In a small greased gearbox, an idler on the output axle must slow a pinion 4:1 and pass the drive to the next gear. All teeth are module 0.5 with a 20° pressure angle, and both partners turn on an axis 11.25 mm away. Along the axle from the gearbox's middle, the driving pinion (9 teeth, shift +0.4) spans −3.7 to 1.2 mm, and the driven gear (30 teeth, shift −0.2) spans 3.2 to 4.9 mm. The axle is a 2.4 mm steel pin. End stops are a neck of 2.4 mm radius at −2.2 mm and a flat gear face at 5.3 mm, which has a small gate mark outside its centre. A crown gear's teeth come within 3.75 mm of the axis, up to −2.05 mm. The housing leaves a 10 mm radius. At stall the idler passes on 0.02 N m; it turns at up to 800 rpm. Yearly quantity: 60,000.

The ratio and centre distance settle the teeth: 36 for the 9-tooth pinion, and 15 to drive the 30-tooth gear. Their shifts of −0.4 and +0.2 balance those of the partners. Acetal runs well on steel and moulds both toothed rings in one shot.

The wheel is 2 mm thick, from −1.3 to 0.7 mm, inside the driving pinion's length and 0.75 mm clear of the crown teeth. The small teeth run on to 5.1 mm. At stall they carry 20 / 3.75 = 5.3 N over 1.7 mm, or 5.3 / (1.7 × 0.5 × 0.3) = 21 MPa.

The bore is 2.48 mm, for 0.08 mm of play. A hub of 3.5 mm radius reaches down to −2 mm. It passes beside the crown gear with 0.25 mm to spare, and its rim, outside the neck it runs on, has room for the gate. At the other end a recess 5.2 mm wide and 0.6 mm deep clears the neighbour's gate mark, so only the outer ring takes thrust.

The model, in CadQuery:

```python
"""Second gear. Idles on the round middle of the axle pin."""

from math import acos, cos, pi, radians, sin, tan
import cadquery as cq

MODULE, PRESSURE_ANGLE, BACKLASH = 0.5, radians(20), 0.1
SECOND_TEETH = 36
SMALL_TEETH = 15
PINION_SHIFT, SMALL_SHIFT = 0.4, 0.2
AXLE_D = 2.4
BORE_PLAY = 0.08  # with this and the journals' play taken up, the 9/36 mesh keeps a contact ratio over 1
IDLER_BORE = AXLE_D + BORE_PLAY
LEAD_IN = 0.3
SECOND_Z = (-2, -1.3, 0.7, 5.1)  # foot of hub, foot of wheel, top of wheel, top of pinion
SECOND_HUB_R = 3.5  # its rim carries the gate, between the stub shaft's neck and the crown's teeth
RECESS_D, RECESS_DEPTH = 5.2, 0.6  # in the top of the second gear's pinion, for the vestige of the output gear's gate


def polar(r, angle):
    return r * cos(angle), r * sin(angle)


def involute(angle):
    return tan(angle) - angle


def half_tooth(teeth, shift, r):
    """The angle that half an involute tooth takes up at radius r."""
    pitch_r = MODULE * teeth / 2
    base_r = pitch_r * cos(PRESSURE_ANGLE)
    thickness = MODULE * (pi / 2 + 2 * shift * tan(PRESSURE_ANGLE)) - BACKLASH / 2
    return thickness / (2 * pitch_r) + involute(PRESSURE_ANGLE) - involute(acos(min(base_r / r, 1)))


def gear_outline(teeth, shift, z):
    """A spur gear's outline at height z, with a tooth on +x."""
    pitch_r = MODULE * teeth / 2
    root_r = pitch_r + MODULE * (shift - 1.25)
    tip_r = pitch_r + MODULE * (shift + 1)
    start_r = pitch_r * cos(PRESSURE_ANGLE)  # radial below this, down to the root
    mid_r = (start_r + tip_r) / 2
    start, mid, tip = (half_tooth(teeth, shift, r) for r in (start_r, mid_r, tip_r))
    pitch = 2 * pi / teeth

    outline = cq.Workplane("XY", origin=(0, 0, z)).moveTo(*polar(root_r, -start))
    for i in range(teeth):
        a = i * pitch
        outline = (
            outline.lineTo(*polar(start_r, a - start))
            .threePointArc(polar(mid_r, a - mid), polar(tip_r, a - tip))
            .lineTo(*polar(tip_r, a + tip))
            .threePointArc(polar(mid_r, a + mid), polar(start_r, a + start))
            .lineTo(*polar(root_r, a + start))
            .threePointArc(polar(root_r, a + pitch / 2), polar(root_r, a + pitch - start))
        )
    return outline.close()


hub, foot, wheel, pinion = SECOND_Z
gear = (
    gear_outline(SECOND_TEETH, -PINION_SHIFT, foot)
    .extrude(wheel - foot)
    .union(gear_outline(SMALL_TEETH, SMALL_SHIFT, wheel).extrude(pinion - wheel))
    .union(cq.Workplane("XY", origin=(0, 0, hub)).circle(SECOND_HUB_R).extrude(foot - hub))
)

# bore with the recess at its top and a chamfer at its lower mouth
gear = (
    gear.faces(">Z")
    .workplane(origin=(0, 0, pinion))
    .cboreHole(IDLER_BORE, RECESS_D, RECESS_DEPTH)
    .faces("<Z")
    .edges(cq.selectors.RadiusNthSelector(0))
    .chamfer(LEAD_IN)
)

result = gear
```
